A wheeled caddy for a pool robot runs on two wheels with one through axle. This part houses the axle and ties it to the caddy's aluminium frame. Sizes are from the axle's axis and the caddy's middle.

- Axle: 12 mm steel bar, which must slide in and out for service.
- Wheels: inner faces at 285 mm each side, centres at 307. They must turn freely but not wander inward.
- Frame: a plate's underside lies 8 mm above the axis and reaches 272 mm to each side. Two frame members end 8 mm ahead of the axis, 200 mm each side of the middle. The part becomes one with all three.
- Load: the whole 50 kg on the two wheels, 245 N each.
- Wet pool decks, chlorine.
- 2,500 a year.

The frame is aluminium and the part has to become one with it, so I use 6061 tube, sawn square, welded in and powder coated with the frame. The plate and the two frame members all lie 8 mm from the axis, so a 16 mm tube touches all of them without packing. A 1.8 mm wall leaves a 12.4 mm bore, 0.4 over the axle, enough to slide it in after welding.

The tube also spaces the wheels. At 569 mm long it ends 0.5 mm short of each wheel's face.

Beyond the plate's edge the wheel load has a lever of 307 - 272 = 35 mm, so the moment is 245 x 0.035 = 8.6 N m. If the tube took that without help from the axle, its 257 mm³ section would see 33 MPa, which even weld-softened 6061 carries.

CAD program (FreeCAD, mm):

```python
"""Axle tube."""

import FreeCAD as App
import Part
from FreeCAD import Vector

TYRE_X = 307
TYRE_W = 44

AXLE_TUBE, AXLE_TUBE_WALL, AXLE_TUBE_END = 16, 1.8, TYRE_X - TYRE_W / 2 - 0.5
d = AXLE_TUBE
wall = AXLE_TUBE_WALL
z0 = -AXLE_TUBE_END
z1 = AXLE_TUBE_END

bar = Part.makeCylinder(d / 2, z1 - z0, Vector(0, 0, z0))
bore = Part.makeCylinder(d / 2 - wall, z1 - z0, Vector(0, 0, z0))

result = bar.cut(bore)
Part.show(result)
```
